Below the chamber door of a laboratory machine, a hollow console closes the cabinet's front and carries the emergency stop where someone sitting or standing can see and strike it. The console is 241 mm high, with its underside 899 mm above the floor, and 710 mm wide over two 1.5 mm side cheeks; from the frame's front face the cheeks run 75 mm forward and then slant in to a front 130 mm out, which ends 266 mm either side of the middle. M6 screws come through a frame rail from behind, 250 mm either side and 203.5 mm above the underside; the stop button goes 100 mm left of the middle, mounts in a 22 mm hole and needs 47 mm of depth behind the sheet. Forty consoles are built a year.

A stop button on an upright front is hard to see from above, and one on a flat top can be leaned on. So most of this face is a slope at 55 degrees to the floor, and the button looks 35 degrees upward, about 1.01 m above the floor.

One sheet of 1.5 mm DC01, 707 mm wide, makes the whole face with three bends: a flange 47 mm high against the frame, a 26 mm ledge, the slope, and a front that starts 93 mm up. The only welds are at the cheeks and the floor. The lower corners of the slope are cut off at a slant to meet the cheeks.

The button's 22.5 mm hole is 153 mm down the slope, 27 mm from the lower bend, which stiffens the sheet when the button is struck. Its contacts have the hollow console behind them.

Two 8.7 mm holes in the flange take M6 clinch nuts, so no screw shows in front. The face is laser cut and bent, and powder coated after welding.

CAD program (build123d, mm):

```python
"""Console face."""

from functools import cache
from build123d import *

CLINCH_HOLE = 8.7  # for M6
WIDTH = 710
POST = 75
SIDE_Y = WIDTH / 2
SKIN = 1.5
FASCIA_SIDE, FASCIA_OUT, FASCIA_FLAT = 75, 130, 266
FASCIA_SCREW_Y = 250
BAND_Z, CONSOLE_TOP = 824, 1140
CONSOLE_Z = BAND_Z + POST
CONSOLE_H, CONSOLE_LEDGE, CONSOLE_FRONT = CONSOLE_TOP - CONSOLE_Z, 26, 93
STOP_Y, STOP_DOWN = -100, 153  # the stop button on the slope
FRONT = (1, 0, 0)
RIGHT = (0, 1, 0)
UP = (0, 0, 1)
ADD, CUT = Mode.ADD, Mode.SUBTRACT
HERE = Location()
BOTH = (-1, 1)


def at(point, way=UP, x=None):
    """The place at a point whose z axis looks that way."""
    return Plane(origin=point, x_dir=x, z_dir=way).location


def outline(points, plane=Plane.XY):
    """A sketch through (u, v) corners; (u, v, r) is rounded, and (u, v, -c) chamfered."""
    with BuildSketch(plane) as sketch:
        Polygon(*[point[:2] for point in points], align=None)
        for u, v, *size in points:
            if size and size[0]:
                (fillet if size[0] > 0 else chamfer)(sketch.vertices().sort_by_distance((u, v, 0))[0], abs(size[0]))
    return sketch.sketch


def beside(line, gap, radius=0):
    """The line that runs gap to the left of a line whose bends have that radius."""
    ways = [(Vector(b) - Vector(a)).normalized() for a, b in zip(line, line[1:])]
    points = []
    for point, a, b in zip(line, ways[:1] + ways, ways + ways[-1:]):
        spot, bend = Vector(point) + Vector(UP).cross(a + b) * (gap / (1 + a.dot(b))), a.cross(b).Z
        points.append((spot.X, spot.Y, radius - gap * (1 if bend > 0 else -1) if radius and abs(bend) > 1e-6 else 0))
    return points


def folded(line, t, inside=None):
    """The section of sheet along its middle line; the inside radius is one thickness unless given."""
    radius = (inside or t) + t / 2
    return beside(line, -t / 2, radius) + beside(line, t / 2, radius)[::-1]


def prism(points, start, end, plane=Plane.XY, mode=ADD):
    extrude(outline(points, plane.offset(start)), amount=end - start, dir=plane.z_dir, mode=mode)


def rod(d, z0, z1, places=(HERE,), mode=ADD):
    with Locations(*places), Locations((0, 0, (z0 + z1) / 2)):
        Cylinder(d / 2, z1 - z0, mode=mode)


def bore(d, z0, z1, places=(HERE,)):
    rod(d, z0, z1, places, CUT)


SLOPE_WAY = Vector(FASCIA_OUT - SKIN / 2 - CONSOLE_LEDGE, 0, CONSOLE_FRONT - CONSOLE_H + SKIN / 2).normalized()
SLOPE = at((CONSOLE_LEDGE, 0, CONSOLE_H - SKIN / 2), SLOPE_WAY.cross(Vector(RIGHT)), SLOPE_WAY)  # the middle of the console's sheet


@cache
def make_console_face():
    top, out, half = CONSOLE_H - SKIN / 2, FASCIA_OUT - SKIN / 2, SIDE_Y - SKIN
    shoulder, foot = [(x - CONSOLE_LEDGE) / SLOPE_WAY.X for x in (FASCIA_SIDE - 1.2, out - 1.2)]
    with BuildPart() as face:
        prism(folded([(SKIN / 2, CONSOLE_H - 47), (SKIN / 2, top), (CONSOLE_LEDGE, top), (out, CONSOLE_FRONT), (out, 1)], SKIN), -half, half, Plane.XZ)
        for j in BOTH:
            flat = j * (FASCIA_FLAT - 0.7)
            prism([(shoulder, j * half), (foot, flat), (foot + 100, flat), (foot + 100, j * half)], -70, 5, Plane(SLOPE), CUT)
        bore(22.5, -SKIN, SKIN, [SLOPE * Pos(STOP_DOWN, STOP_Y)])
        bore(CLINCH_HOLE, 0, SKIN, [at((0, j * FASCIA_SCREW_Y, CONSOLE_H - POST / 2), FRONT) for j in BOTH])
    return face.part


result = make_console_face()
```
